We need the bottom member of a window frame whose two leaves open inward. Zero is the middle of the window, the leaves' street face and the top of the stone seat below.

The seat's front edge is 10 mm in front of the street face, and the stone beyond lies 5 mm lower. Leaves are 40 thick and start 18 up. They should land on this member only within 75 mm of the middle, with 0.8 mm of play growing toward the sides.

The side posts have stop faces at ±470, rebate faces at ±482 and outer faces at ±505. Their stops end 0.8 in front of the street face. Their through mortises are 15.2 wide, centred 20 behind the street face, open at the bottom and 16.1 high. A lock keeper, 37 wide and 16 high, sits on the room face, centred at x = 50 and 8 up; it pulls toward the room with 215 N.

Rain will get past the leaves and must drain to the street. 300 a year.

Water decides this section. It is mahogany, 28 mm high and 62 deep, painted. The front part is a stop that rises 12 mm above the rebate floor and slopes 12 degrees outward. What gets behind it falls into a routed gutter, 950 x 12 x 6 mm, and leaves by three 8 mm holes that fall 5 degrees to the nose. The nose overhangs the seat by 12 mm and has a 4 x 3 mm drip groove underneath, so water drops onto the stone and doesn't creep back under the frame.

The rebate floor is 16 mm up, 2 mm under the leaves, and leaves just the height the keeper needs on the room face. The stop's back is flush with the street face over the middle 150 mm and tapers back 0.8 mm at the ends.

Each end has a 15 x 16 mm tenon, 23 long, and a stepped shoulder: the nose butts between the posts' stops, where a screw through each post pulls it tight.

CAD program (FreeCAD, mm):

```python
"""Sill."""

import math

import FreeCAD as App
import Part
from FreeCAD import Vector

SIDES = -1, 1  # the left leaf is the passive one
THICK = 40  # leaves
EASE = 1.5  # radius on the edges of planed stock
FIT = 0.2  # play of a glued joint
PLAY = 0.8  # between faces that must not bind as a leaf shuts: room for two cuts and two coats of paint
MID = THICK / 2
FRAME_SCREW_L, FRAME_PILOT = 70, 2.8
STILE_SCREW_L, STILE_PILOT = 30, 2.5
FRAME_W, JAMB = 1010, 35
REBATE, SLOPE, FRAME_TENON = 12, 12, 15
SILL_H, SILL_NOSE = 28, 22
THROAT_W, THROAT_D, THROAT_IN = 4, 3, 4  # the drip groove under that nose
GUTTER_L, GUTTER_W, GUTTER_D = 950, 12, 6  # catches rain that gets behind the sill's stop
WEEP_D, WEEP_FALL, WEEP_X = 8, 5, (-350, 0, 350)  # drain it out through the nose, above the stone
LANDING = 150  # toward the middle the stop loses its play: the bolt draws the leaves onto it here
REBATE_Z = SILL_H - REBATE
GUTTER_Z = REBATE_Z - GUTTER_D
CLEAR_X = FRAME_W / 2 - JAMB
REBATE_X = CLEAR_X + REBATE
STILE = 78
LAP = 10
MODULE = 1.5
TEETH = 18
ROD = 8
SADDLE_L = 16
SADDLE_WALL = 3
FOOT_T = 4
FOOT_W = 10
KEEPER_WAY = 11
PITCH_R = MODULE * TEETH / 2
ROD_X = PITCH_R - MODULE + ROD / 2
BOLT_X = (STILE - LAP) / 2
KEEPER_X, KEEPER_Z = BOLT_X + ROD_X, REBATE_Z - SADDLE_L / 2
SADDLE_SCREW = KEEPER_WAY / 2 + SADDLE_WALL + FOOT_W / 2


def prism(points, direction):
    wire = Part.makePolygon(points + points[:1])
    return Part.Face(wire).extrude(direction)


# A stop in front of a rebated body, tenoned at both ends
nose_h = SILL_H - SILL_NOSE * math.tan(math.radians(SLOPE))
profile = [(-SILL_NOSE, 0), (THICK, 0), (THICK, SILL_H), (0, SILL_H), (-SILL_NOSE, nose_h)]
sill = prism([Vector(-REBATE_X, y, z) for y, z in profile], Vector(2 * REBATE_X, 0, 0))
long_bottom_edges = [
    e for e in sill.Edges if abs(e.CenterOfMass.z) < 1e-6 and abs(e.CenterOfMass.x) < 1e-6
]
sill = sill.makeFillet(EASE, long_bottom_edges)

stop_line = [(-REBATE_X, -PLAY), (-LANDING / 2, 0), (LANDING / 2, 0), (REBATE_X, -PLAY)]
rebate = prism(
    [Vector(x, y, REBATE_Z) for x, y in stop_line + [(REBATE_X, THICK), (-REBATE_X, THICK)]],
    Vector(0, 0, REBATE),
)
sill = sill.cut(rebate)

shoulder_y = FIT - PLAY
for s in SIDES:
    corner = Vector(s * (CLEAR_X + REBATE_X) / 2 - REBATE / 2, -SILL_NOSE, 0)
    sill = sill.cut(Part.makeBox(REBATE, shoulder_y + SILL_NOSE, SILL_H, corner))

tenon = Part.makeBox(
    FRAME_W, FRAME_TENON, REBATE_Z, Vector(-FRAME_W / 2, MID - FRAME_TENON / 2, 0)
)
sill = sill.fuse(tenon).removeSplitter()

# Pilot holes for the frame screws and for the keeper of the bolt
for s in SIDES:
    sill = sill.cut(
        Part.makeCylinder(
            FRAME_PILOT / 2,
            FRAME_SCREW_L - JAMB,
            Vector(s * CLEAR_X, -SILL_NOSE / 2, SILL_H / 2),
            Vector(-s, 0, 0),
        )
    )
    sill = sill.cut(
        Part.makeCylinder(
            STILE_PILOT / 2,
            STILE_SCREW_L - FOOT_T,
            Vector(KEEPER_X + s * SADDLE_SCREW, THICK, KEEPER_Z),
            Vector(0, -1, 0),
        )
    )

end_x = (GUTTER_L - GUTTER_W) / 2
front_left = Vector(-end_x, 0, GUTTER_Z)
front_right = Vector(end_x, 0, GUTTER_Z)
back_right = Vector(end_x, GUTTER_W, GUTTER_Z)
back_left = Vector(-end_x, GUTTER_W, GUTTER_Z)
outline = [
    Part.LineSegment(front_left, front_right),
    Part.Arc(front_right, Vector(GUTTER_L / 2, GUTTER_W / 2, GUTTER_Z), back_right),
    Part.LineSegment(back_right, back_left),
    Part.Arc(back_left, Vector(-GUTTER_L / 2, GUTTER_W / 2, GUTTER_Z), front_left),
]
gutter = Part.Face(Part.Wire([c.toShape() for c in outline])).extrude(Vector(0, 0, GUTTER_D))
throat = Part.makeBox(
    2 * CLEAR_X, THROAT_W, THROAT_D, Vector(-CLEAR_X, THROAT_IN - SILL_NOSE, 0)
)
sill = sill.cut(gutter).cut(throat)

fall = math.radians(WEEP_FALL)
WEEP_Z = GUTTER_Z + GUTTER_D / 2 - SILL_NOSE * math.tan(fall)
weep_dir = Vector(0, math.cos(fall), math.sin(fall))
weep_l = SILL_NOSE + GUTTER_W / 4
for x in WEEP_X:
    start = Vector(x, -SILL_NOSE, WEEP_Z) - weep_dir * weep_l
    sill = sill.cut(Part.makeCylinder(WEEP_D / 2, 2 * weep_l, start, weep_dir))

result = sill.removeSplitter()
Part.show(result)
```
